This tyre gives a 22 kg skid-steered robot grip on rubble, mud and floors, and it is dragged sideways at every turn. Its rim is 46 mm wide and 130 mm in diameter near the outer face, tapering to 129.1 mm at the inner face, with a lip 133 mm across and 2 mm wide at the outer edge; the rolling diameter is 150 mm, and the robot's hull comes within 4 mm of the rim's inner face. One wheel may carry 110 N and 9 N m at up to 530 rpm; 1,200 are needed a year.

Side scrub calls for tough, elastic rubber and blocks that do not fold over. The tyre is natural rubber, pressed in a mould with segments that draw outward from the tread.

- **Body.** About 5.5 mm of rubber lies under the tread. The bore follows the rim's taper, so the tyre slides on from the inner face and stops at the lip.
- **Hold.** It is bonded. 9 N m at 65 mm radius is 138 N over some 18,000 mm², or less than 0.01 MPa.
- **Tread.** Eighteen rows of blocks stand 4.5 mm high in the middle and 0.6 mm lower at the shoulders. Sloped flanks stiffen their feet and release from the mould.
- **Shoulders.** These blocks are the largest, about 14 x 11 mm at the foot, and are turned 7 degrees from the middle ones. A small pocket in each adds an edge.
- **Middle.** Two low ribs round the tyre tie the narrow blocks together.

The tyre is no wider than the rim, which keeps the 4 mm to the hull.

The part in build123d (millimetres):

```python
"""Tyre."""

import functools
import math
from build123d import *

WHEEL_R = 75
SIDES = (-1, 1)
DRAFT = 0.6
LEAN = math.tan(math.radians(DRAFT))
STEP_R = 0.5
TYRE_W = 46
RIM_R = 65
RIM_LIP_R = 66.5
RIM_LIP_T = 2
ROWS, TREAD_ROOT, CROWN, ROW_SHIFT = 18, 70.5, 0.6, 7
SHOULDER_BLOCK, SIPE, MIDDLE_BLOCK, MIDDLE_BLOCK_Z, TREAD_RIB_R = (15, 11.5), (4.5, 2), (13, 6), 4.2, 73


def outline(corners):
    """A face through corners (x, y) or (x, y, radius)."""
    with BuildSketch(mode=Mode.PRIVATE) as sketch:
        with BuildLine():
            Polyline(*(c[:2] for c in corners), close=True)
        make_face()
        for c in corners:
            if len(c) > 2:
                fillet(sketch.vertices().sort_by_distance((c[0], c[1], 0))[0], c[2])
    face = sketch.face()
    return face if face.normal_at().Z > 0 else -face


def turned(corners):
    """A body about z through corners (radius, z) or (radius, z, corner radius)."""
    return Solid.revolve(Plane.XZ * outline(corners), 360, Axis.Z)


def rim_radius(z):
    return RIM_R - LEAN * (TYRE_W / 2 - RIM_LIP_T - z)


def tread_block(size, z, root=TREAD_ROOT - 2, taper=(3.6, 1)):
    """A block that stands along +x, its flanks sloped."""
    foot = Plane.YZ.offset(root) * Pos(0, z) * Face.make_rect(*size)
    top = Plane.YZ.offset(WHEEL_R + 1) * Pos(0, z) * Face.make_rect(size[0] - taper[0], size[1] - taper[1])
    return Solid.make_loft([foot.outer_wire(), top.outer_wire()], ruled=True)


@functools.cache
def make_tyre():
    half, lip, play = TYRE_W / 2, TYRE_W / 2 - RIM_LIP_T, 0.05
    shoulder_z = half - SHOULDER_BLOCK[1] / 2 - 0.2
    with BuildPart() as row:
        add([tread_block(SHOULDER_BLOCK, side * shoulder_z).rotate(Axis.Z, ROW_SHIFT) for side in SIDES])
        add([tread_block(MIDDLE_BLOCK, side * MIDDLE_BLOCK_Z) for side in SIDES])
        flat = MIDDLE_BLOCK_Z + MIDDLE_BLOCK[1] / 2 + 1
        crown = [(WHEEL_R - CROWN, half), (WHEEL_R - CROWN, flat), (WHEEL_R, flat)]
        add(turned([(0, half), *crown, *((r, -z) for r, z in crown[::-1]), (0, -half)]).rotate(Axis.Z, 180), mode=Mode.INTERSECT)
        add([tread_block(SIPE, side * shoulder_z, TREAD_RIB_R - 1, (-1.4, -0.4)).rotate(Axis.Z, ROW_SHIFT) for side in SIDES], mode=Mode.SUBTRACT)
    ribs = [(radius, side * MIDDLE_BLOCK_Z + z) for side in SIDES for radius, z in ((TREAD_ROOT, -1.1), (TREAD_RIB_R, -0.7), (TREAD_RIB_R, 0.7), (TREAD_ROOT, 1.1))]
    with BuildPart() as piece:
        add(turned([(rim_radius(-half) + play, -half), (TREAD_ROOT, -half), *ribs, (TREAD_ROOT, half), (RIM_LIP_R + 0.1, half), (RIM_LIP_R + 0.1, lip), (RIM_R + play, lip, STEP_R)]).rotate(Axis.Z, -8))
        with PolarLocations(0, ROWS):
            add(row.part)
    return piece.part


result = make_tyre()
```
